On a robot's forearm, a low metal hood covers the sockets for the gripper. An air hose and a cable, each about 6 mm thick, leave side by side through the hood's open front. This part closes that front round them, against chips and splashes of coolant.

- The mouth is 60 mm wide and 8.6 mm high, over a flat painted surface.
- The lines pass 9.5 mm to one side of the mouth's middle and 5.5 mm to the other.
- The recess with the sockets ends 8 mm behind the hood's front edge.
- The user connects the lines with the hood off, their plugs already fitted, and then screws it down.
- The part must stay in place while the hood is off.
- It is made for 1,500 arms a year.

Lines with plugs on can't be threaded through holes, so each of the two holes is slit to the top. The user presses the lines in through the slits, and the hood comes down over them.

The block is 59.6 mm wide and 10 mm high. The hood presses it down to 8.6 mm, a squeeze of 14%. Each hole is round, 6 mm wide like its line, and centred 4.8 mm above the base. Above and below the line there are 4 mm of rubber in all, for which the hood leaves 2.6 mm, so the rubber is pressed onto the line.

Plain channels, 5.6 mm wide and open at the top, don't keep coolant out. A round line leaves the channel's upper corners empty: under the hood there is a gap about 1.8 mm wide on both sides of each line, four in all. The squeeze pushes each side of the 9.4 mm rib between such channels out by only about 0.8 mm, so they stay open. A round hole has no such corners, and its slit is a knife cut that takes no rubber away. Squeezed by 14%, a free block would widen by over 4 mm; the mouth leaves this one less than 1 mm, so the hood's sides press the slits shut.

Along the lines it is 14 mm long. It starts 7 mm behind the hood's edge, 1 mm clear of the recess, and shows 7 mm in front.

NBR stands coolant and oil. The part is pressed in a simple two-plate mould, which opens along the lines and has a fixed pin for each hole. The slits are cut afterwards, in a jig with two blades. A slight taper toward the top helps the hood over the block. Its flat base is bonded to the surface, which holds it when the hood is off.

CAD program (build123d, mm):

```python
"""Hood seal, drawn where it sits on the forearm.

x runs along the lines to the front, y up and z across the mouth.
The painted surface is at y = 87.5, the hood's front edge at x = 474 and the mouth's middle at z = 17.
"""

import math
from build123d import *

PLANES = {"X": Plane.YZ, "Y": Plane.XZ, "Z": Plane.XY}
CUT = Mode.SUBTRACT


def point(axis, level, u=0, v=0):
    return Vector({"X": (level, u, v), "Y": (u, level, v), "Z": (u, v, level)}[axis[-1]])


def box(u0, u1, v0, v1, r):
    return [(u1 - r, v0 + r, r), (u1 - r, v1 - r, r), (u0 + r, v1 - r, r), (u0 + r, v0 + r, r)]


def grown(outline, by):
    return [(u, v, r + by) for u, v, r in outline]


def polar(r, degrees, centre=(0, 0)):
    return centre[0] + r * math.cos(math.radians(degrees)), centre[1] + r * math.sin(math.radians(degrees))


def arcs(outline):
    """Each circle of an outline with the angles at which the band meets and leaves it."""
    leave = [math.degrees(math.atan2(b[1] - a[1], b[0] - a[0]) - math.acos((a[2] - b[2]) / math.dist(a[:2], b[:2])))
             for a, b in zip(outline, outline[1:] + outline[:1])]
    return [(c[:2], c[2], leave[k - 1], leave[k - 1] + (leave[k] - leave[k - 1]) % math.copysign(360, c[2])) for k, c in enumerate(outline)]


def laid(face, axis, level):
    return Pos(point(axis, level)) * PLANES[axis[-1]].location * face


def band(outline, axis="Z", level=0):
    """The sketch of an outline."""
    if len(outline) == 1:
        return laid(Pos(*outline[0][:2]) * Face(Wire.make_circle(outline[0][2])), axis, level)
    turns = [[polar(r, angle, c) for angle in (a, (a + b) / 2, b)] for c, r, a, b in arcs(outline)]
    edges = [e for k, turn in enumerate(turns) for e in (Edge.make_line(turns[k - 1][2], turn[0]), Edge.make_three_point_arc(*turn))]
    return laid(Face(Wire(edges)), axis, level)


def pad(outline, axis, start, end, mode=Mode.ADD, sketch=band):
    return extrude(sketch(outline, axis, start), abs(end - start), dir=point(axis, end - start).normalized(), mode=mode)


def tapered(outline, axis, levels, mode=Mode.ADD):
    """Lofts an outline through (level, growth) pairs: a wall with draft, steps and bevels."""
    return loft([band(grown(outline, by), axis, level) for level, by in levels], ruled=True, mode=mode)


COVER_HEEL = 87.5
TOOL_SOCKET = (406, 7.5)
TOOL_AIR = (434, 22.5)

with BuildPart() as seal:
    tapered(box(467, 481, -12.8, 46.8, 2), "Y", [(COVER_HEEL, 0), (COVER_HEEL + 10, -0.2)])
    for _, z in (TOOL_SOCKET, TOOL_AIR):
        pad([(COVER_HEEL + 4.8, z, 3)], "X", 460, 490, CUT)
        pad([(COVER_HEEL + 4.8, z, 0.1), (COVER_HEEL + 14, z, 0.1)], "X", 460, 490, CUT)  # a knife slit, drawn 0.2 wide

result = seal.part
```
